Design the soft boot that covers the left pair of bonded spring tips on a prosthetic foot, so that they don't cut the foot shell.

Datum: the bond's middle at the boot's mouth, on the foot's centreline. The pair is 7 mm thick there, and each outer face closes in by 1° toward the tip. The pair rises 10° forwards. Seen from above, its inner side starts 4.1 mm from the centreline and opens by 0.6°. Its outer side is an arc of 188 mm radius, widest (28.3 mm) at 20 mm behind the mouth, running into a 23.5 mm tip radius centred 19.5 mm ahead. A wrap 0.3 mm thick covers the pair from 1.5 to 13.5 mm ahead. The pair's upper and lower edges are rounded 0.8 mm along the outer side and the tip, and chamfered 0.6 mm along the inner side from the wrap on. The upright corner between tip and inner side is sharp.

The right toe has its own boot; keep 5 mm free between them. It is pushed on with adhesive, flexes at every step and gets wet. We need 3,000 a year.

The boot follows the tips closely, since only 8.2 mm lies between the two toes. Its outside stands 1.1 mm off the springs, which leaves about 6 mm between the boots.

TPU suits a skin that bends at every step and rubs on the shell. It is injection moulded over a blade-shaped core. The tips' own 1° taper on each face serves as draft, so the core draws out toward the mouth.

The pocket leaves 0.1 mm all round for glue, which makes the wall 1 mm. For the first 14.5 mm it is 0.3 mm larger to pass over the wrap, and the wall there is 0.7 mm. That step opens toward the mouth, so it hinders neither core nor assembly. The long outer edges are rounded 1 mm where they meet the shell, and the lip at the mouth 0.4 mm.

The upright edge at the front inner corner is rounded 1 mm too, since the pocket's corner under it is sharp. A 2 mm rounding would leave only 0.4 mm of wall over the springs' sharpest corner, 0.6 mm too little; 1 mm keeps the wall at 1 mm. It also sets the size for the long edges, as a larger rounding can't run smoothly round this corner. They are still rounder than the springs' own 0.8 mm, and soft.

The part in build123d (millimetres):

```python
"""Left toe cap.

The part's origin is the bond's middle at the mouth, on the foot's centreline. The pair is laid level: its tips point to -y, and +x is the wearer's left.
The outline's y values count from the foot's own origin, 124 mm behind the mouth and 5.4 mm below it; TOES leads from there to the part's origin.
"""

import functools
from math import asin, degrees, radians, tan
from build123d import *

BALL_HALF, BALL_AT = 28.3, -104
TOE_RADIUS, TOE_CENTRE = 23.5, -143.5
EDGE_ROUND = 0.8
TOE_ROOT = (-124, 5.4)
TOE_SPRING = 10
TOE_THICK = 3  # each spring, at the cap's mouth
TOE_TAPER = 1  # degrees by which each spring thins toward its tip
TOE_RUN = 47  # of the untrimmed springs
CAP_WALL = 1.1  # from the springs to the cap's outside
CAP_ROUND = 1  # more would thin the wall over the springs' sharp front corner
CAP_LIP = 0.4  # the rounding of its mouth
BOND_THICK = 1
WRAP_THICK, WRAP_FROM, WRAP_WIDTH = 0.3, 1.5, 12
GLUE_LINE = 0.1
FLARE_TO = -121
FLARE_HALF = 4.1
FLARE_DRAFT = 0.6
TOES = Pos(0, *TOE_ROOT) * Rot(-TOE_SPRING, 0, 0)
FAR = 200


def toe_point(run, side, outer=True, wall=0):
    """A point on the upper spring (side 1) or the lower one (side -1), so far ahead of the caps' mouths, in the toes' frame."""
    return -run, side * (BOND_THICK / 2 + outer * (TOE_THICK - run * tan(radians(TOE_TAPER))) + wall)


def toe_line(grow=0):
    """Half the outline from the ball of the foot round to the toe tip: two tangent arcs."""
    length, step = BALL_AT - TOE_CENTRE, BALL_HALF - TOE_RADIUS
    flank = (length**2 + BALL_HALF**2 - TOE_RADIUS**2) / (2 * step)
    turn = degrees(asin(length / (flank - TOE_RADIUS)))
    with BuildLine() as line:
        side = JernArc((BALL_HALF + grow, BALL_AT), (0, -1), flank + grow, -turn)
        JernArc(side @ 1, side % 1, TOE_RADIUS + grow, turn - 90)
    return line.line


def flare_half(y):
    """Half the gap between the toes."""
    return FLARE_HALF + (FLARE_TO - y) * tan(radians(FLARE_DRAFT))


def toe_body(wall, start=0, end=TOE_RUN):
    """The left pair of bonded tips, grown by so much, between two distances ahead of the cap's mouth."""
    tip = TOE_CENTRE - TOE_RADIUS - 5
    level = Plane(TOES.inverse())
    with BuildPart() as body:
        with BuildSketch(Plane.YZ):
            Polygon(*[toe_point(run, side, wall=wall) for run, side in ((start, 1), (end, 1), (end, -1), (start, -1))], align=None)
        extrude(amount=BALL_HALF + 2)
        with BuildSketch(level):
            with BuildLine():
                add(toe_line(wall))
                Polyline((BALL_HALF + wall, BALL_AT), (0, BALL_AT), (0, TOE_CENTRE - TOE_RADIUS - wall))
            make_face()
            Polygon((-1, BALL_AT), (-1, tip), (flare_half(tip) - wall, tip), (flare_half(BALL_AT) - wall, BALL_AT), align=None, mode=Mode.SUBTRACT)
        extrude(amount=FAR, both=True, mode=Mode.INTERSECT)
        edges = body.edges().filter_by_position(Axis.Y, 0.1 - end, -0.1 - start)
        if wall < CAP_WALL:
            fillet(edges.filter_by(lambda e: abs(e.center().Z) > 2), EDGE_ROUND - 0.1 + wall)
        else:
            fillet(edges.filter_by(lambda e: abs(e.center().Z) > 2 or e.center().X < FLARE_HALF), CAP_ROUND)
    return body.part


def cap_body():
    """The left cap's outside, which blends down toward the springs at its mouth."""
    with BuildPart() as body:
        add(toe_body(CAP_WALL))
        fillet(body.faces().sort_by(Axis.Y)[-1].edges(), CAP_LIP)
    return body.part


def cap_pocket():
    # The room for the tips and, at the mouth, for their wrap, with a film of glue all round
    with BuildPart() as pocket:
        add(toe_body(GLUE_LINE))
        add(toe_body(WRAP_THICK + GLUE_LINE, -1, WRAP_FROM + WRAP_WIDTH + 1))
    return pocket.part


@functools.cache
def make_left_toe_cap():
    """A polyurethane sock over one pair of bonded tips."""
    with BuildPart() as cap:
        add(cap_body())
        add(cap_pocket(), mode=Mode.SUBTRACT)
    return cap.part


result = make_left_toe_cap()
```
